- The front of a floor robot stands on one bought castor that is too short to reach the chassis. This part makes up the difference.
- Datum: the castor's pivot line, at floor level.
- Castor: top plate 77 x 67 mm, its upper face 100 high, four holes for M8 at 61.5 (across) x 51.5 (along).
- Chassis: flat underside at 172. M5 nuts can be welded where needed.
- Loads: 215 N upward, and 200 N rearward at 10 mm height when the wheel meets a step.
- To the right, the side brush's mounting begins 134 away.
- Heads of the M8 screws must be reachable before it goes on the robot.
- Wet floors; 1,000 a year.

A gap of 72 mm could be filled by a block or four long spacers. A block is heavy, and four spacers are loose pieces to line up. One strip of sheet bent to a hat does it with four bends.

The two legs stand fore and aft, 76 mm long, so they meet the 200 N edge-on. That force acts 162 mm below the chassis: 32 N m, shared by two pairs of M5 screws 44 mm apart, or about 370 N each.

The seat spans 118 mm between the legs, which leaves room for the M8 heads above it. Half of 215 N at 28 mm from each leg gives 3 N m. In 4 mm S235, less two 9 mm holes, that is 3,000 / 155 = 19 MPa. The 200 N, 90 mm below the seat, adds about 65, still far under 235.

Brims reach 94 mm each side for the screws. It is zinc-plated after bending.

The part in CadQuery (millimetres):

```python
"""Castor plate. The castor's pivot line stands at x = 0, y = -225, and the floor is z = 0. The robot drives toward -y; +x is its left side."""

import cadquery as cq

UNDER = 172
CLEAR = {3: 3.4, 4: 4.5, 5: 5.5, 6: 6.6, 8: 9}  # ISO 273, medium
CASTOR_Y = -225
CASTOR_H = 100
CASTOR_HOLES = (61.5, 51.5)
HAT_T, HAT_HALF, HAT_BRIM, HAT_L = 4, 59, 94, 76  # the castor's plate


def mirrored(points):
    """The whole outline from its right half."""
    return list(points) + [(-x, z) for x, z in points[::-1]]


def bends(*levels):
    """Picks the bend edges at the given heights, leaving out the brim's ends."""
    return lambda e: abs(e.Center().x) < HAT_BRIM - 1 and any(abs(e.Center().z - z) < 0.01 for z in levels)


seat = CASTOR_H + HAT_T
section = mirrored(
    [
        (HAT_HALF, seat),
        (HAT_HALF, UNDER),
        (HAT_BRIM, UNDER),
        (HAT_BRIM, UNDER - HAT_T),
        (HAT_HALF + HAT_T, UNDER - HAT_T),
        (HAT_HALF + HAT_T, CASTOR_H),
    ]
)

plate = (
    cq.Workplane("XZ", origin=(0, CASTOR_Y + HAT_L / 2, 0))
    .polyline(section)
    .close()
    .extrude(HAT_L)
)

# the inner radius of the bent sheet is its thickness
plate = plate.edges("|Y").filter(bends(UNDER, CASTOR_H)).fillet(2 * HAT_T)
plate = plate.edges("|Y").filter(bends(UNDER - HAT_T, seat)).fillet(HAT_T)

plate = (
    plate.faces("<Z")
    .workplane(origin=(0, CASTOR_Y, CASTOR_H))
    .rarray(*CASTOR_HOLES, 2, 2)
    .hole(CLEAR[8])
)
plate = (
    plate.faces("<Z")
    .workplane(origin=(0, CASTOR_Y, CASTOR_H))
    .rarray(2 * 81, 2 * 22, 2, 2)
    .hole(CLEAR[5])
)

result = plate
```
